This body is the bending link of a robot's wrist. It hangs in a fork and carries the tool drive. Dimensions start at the bend axis, in the middle of the fork.

- Fork cheeks: 45.5 mm to each side. Behind, the fork's floor begins 59 mm from the axis. Bend: ±120°.
- Driven side: a reducer output 38 mm across, its face 25.5 mm from the middle, with eight M4 threads on a 27 mm circle. Its housing is 62 mm across.
- Other side: a 40 × 52 × 7 mm bearing, outer face at 43 mm. Cables enter through it.
- Front: a ring with a 66 mm pilot, 5 mm long, seats 56 mm ahead; twelve M3 screws on a 78 mm circle.
- Inside: a motor 40 mm square, from 51 mm ahead to 44 mm behind.
- A 4 mm gauge pin enters the bearing side, 35 mm below the axis.
- Peak torque 29 N m; 7 kg carried 150 mm ahead.
- Water jets. 400 a year.

The motor crosses the bend axis, so the body has to be a hollow cross: a barrel about the axis and a neck along the motor. Two sand cores form that in A356, and only the seats and holes are machined.

The barrel is 86 mm wide, which leaves 2.5 mm to each cheek. The tail stays within 56 mm of the axis and clears the fork's floor at 59 mm. The neck is 69 mm outside and 60 mm inside, a wall of 4.5 mm.

The tightest place is beside the reducer. Its output bolts to a wall 3.5 mm thick whose inner face is 22 mm from the middle, and the motor's flank is at 20 mm. The eight M4 screws are therefore countersunk. At peak torque each passes 29 / 0.0135 / 8 = 269 N by friction.

On the other side the wall is 10 mm thick. The bearing takes 7 mm of it, and the remaining lip has a 49 mm hole for the cables.

CAD program (CadQuery, mm):

```python
"""Wrist."""

import math
import cadquery as cq

NEAR, FAR = -1, 1  # the belt side and the cable side
DRAFT = math.tan(math.radians(1))
STOCK = 2  # left on machined faces
WALL = 4.5
PRINT = 22  # how far a core stands out of its casting
LEAD_IN = 0.5
PRESS = 0.01
ZERO_D = 4
ZERO_DEPTH = 6
ZERO_RADIUS = 35
WRIST_R, WRIST_HALF = 41, 43
WRIST_NECK_D, WRIST_RING_D = 69, 86
WRIST_NECK_END = 42
WRIST_CONE_END = 50
WRIST_FRONT = 56
WRIST_TAIL = [(25, WRIST_NECK_D / 2), (47, 27.5), (51.5, 22), (52.5, 0)]  # x, radius
WRIST_PCD = 78
WRIST_SCREWS = 12
WRIST_ROOM_D = 60
WRIST_PILOT = 66
J6_MOTOR_FACE = 51
UNIT_OD, UNIT_LENGTH = 62, 26.5  # the J5 flat unit
OUT_D, OUT_PCD, OUT_COUNT = 38, 27, 8
OUT_CLEAR = 4.5  # for M4
COUNTERSINK = 9.2  # for M4
OUT_RECESS = 2.5
OUT_FLOOR = 3.5  # the link's wall under the output screws
BEARING_D, BEARING_WIDTH = 52, 7  # 6808
J5_FACE = 52  # half width at a flat unit's rear face

OUTPUT = NEAR * (J5_FACE - UNIT_LENGTH)  # y of the unit's output face
RIM = OUTPUT - OUT_RECESS
INSIDE = OUTPUT + OUT_FLOOR


def turned(profile, plane="XY"):
    """A body of revolution from (radius, position) corners: about y on XY, about x on YX."""
    return cq.Workplane(plane).polyline(profile).close().revolve(360, (0, 0), (0, 1))


def post(d, y, length):
    """A cylinder on the J5 axis, from y toward the near side."""
    return cq.Workplane("XZ", origin=(0, y, 0)).circle(d / 2).extrude(length)


def seat(d, face, way, depth, plane="XY"):
    """A bore with its lead-in, in a face that looks along way."""
    r = d / 2
    return turned(
        [
            (0, face + way * 0.5),
            (r + LEAD_IN + 0.5, face + way * 0.5),
            (r, face - way * LEAD_IN),
            (r, face - way * depth),
            (0, face - way * depth),
        ],
        plane,
    )


def wrist_skin():
    neck = turned(
        [
            (0, -WRIST_FRONT),
            (WRIST_RING_D / 2, -WRIST_FRONT),
            (WRIST_RING_D / 2, -WRIST_CONE_END),
            (WRIST_NECK_D / 2, -WRIST_NECK_END),
            *[(r, x) for x, r in WRIST_TAIL],
        ],
        "YX",
    )
    edge = WRIST_R - WRIST_HALF * DRAFT
    drum = turned(
        [
            (0, -WRIST_HALF),
            (edge - 1, -WRIST_HALF),
            (edge, 1 - WRIST_HALF),
            (WRIST_R, 0),
            (edge, WRIST_HALF - 1),
            (edge - 1, WRIST_HALF),
            (0, WRIST_HALF),
        ]
    )
    return neck.union(drum)


def reducer_pocket():
    """The cored pocket in which a flat unit turns, with the pad for its output."""
    pad, r, top = OUT_D / 2 + 3.5, UNIT_OD / 2 + 1.5, OUT_RECESS + STOCK
    return turned(
        [
            (0, OUTPUT - top),
            (pad, OUTPUT - top),
            (pad + 0.5, OUTPUT - 0.5),
            (r - 1, OUTPUT - 0.5),
            (r, OUTPUT - 1.5),
            (r, OUTPUT - UNIT_LENGTH - 3),
            (0, OUTPUT - UNIT_LENGTH - 3),
        ]
    )


def wrist_room():
    r = WRIST_ROOM_D / 2
    room = turned(
        [
            (0, -WRIST_FRONT - PRINT),
            (r, -WRIST_FRONT - PRINT),
            (r, WRIST_TAIL[0][0]),
            (WRIST_TAIL[1][1] - WALL + 0.5, WRIST_TAIL[1][0] - 2),
            (WRIST_TAIL[2][1] - 3, WRIST_TAIL[2][0] - WALL),
            (0, WRIST_TAIL[2][0] - WALL),
        ],
        "YX",
    )
    drum_top = WRIST_HALF - 10
    room = room.union(post(2 * (WRIST_R - WALL), drum_top, drum_top - INSIDE))
    # the wall behind the reducer
    wall = cq.Workplane("XY").box(150, 80, 200, centered=(False, False, True))
    room = room.cut(wall.translate((-WRIST_FRONT + 8, INSIDE - 80, 0)))
    # the core's way out through the far bearing seat
    above, below = STOCK + OUT_RECESS + 0.5, BEARING_WIDTH + STOCK + 1.5
    return room.union(post(BEARING_D - 3, WRIST_HALF + above, above + below))


wrist = wrist_skin().cut(reducer_pocket()).cut(wrist_room())

# J5 output pad and recess
wrist = wrist.cut(post(OUT_D + 11, RIM, STOCK + 0.5))
wrist = wrist.cut(seat(OUT_D, RIM, NEAR, OUT_RECESS))

# relief for the nose bearing's inner ring
wrist = wrist.cut(post(10, OUTPUT + LEAD_IN, OUT_RECESS + STOCK + 1))

# J5 far bearing seat
wrist = wrist.cut(seat(BEARING_D - PRESS, WRIST_HALF, FAR, BEARING_WIDTH))

# pilot of the wrist ring
wrist = wrist.cut(seat(WRIST_PILOT, -WRIST_FRONT, -1, WRIST_FRONT - J6_MOTOR_FACE + 0.5, "YX"))

# J5 output screws
wrist = wrist.cut(
    cq.Workplane("XZ", origin=(0, INSIDE + 0.5, 0))
    .polarArray(OUT_PCD / 2, 0, 360, OUT_COUNT)
    .circle(OUT_CLEAR / 2)
    .extrude(OUT_FLOOR + 1)
)

# countersinks, clear of the J6 motor
sink_r = COUNTERSINK / 2 + 0.3
countersink = cq.Solid.makeCone(sink_r, 0, sink_r)
wrist = wrist.cut(
    cq.Workplane("XZ", origin=(0, INSIDE + 0.3, 0))
    .polarArray(OUT_PCD / 2, 0, 360, OUT_COUNT)
    .eachpoint(lambda loc: countersink.moved(loc), True)
)

# J5 zeroing hole, H7
wrist = wrist.cut(
    cq.Workplane("XZ", origin=(0, WRIST_HALF + 0.5, 0))
    .center(0, -ZERO_RADIUS)
    .circle(ZERO_D / 2)
    .extrude(ZERO_DEPTH + 0.5)
)

# wrist ring screws
wrist = wrist.cut(
    cq.Workplane("YZ", origin=(-WRIST_FRONT - 0.5, 0, 0))
    .polarArray(WRIST_PCD / 2, 0, 360, WRIST_SCREWS)
    .circle(3 / 2)
    .extrude(5.5 + 0.5)
)

result = wrist
```
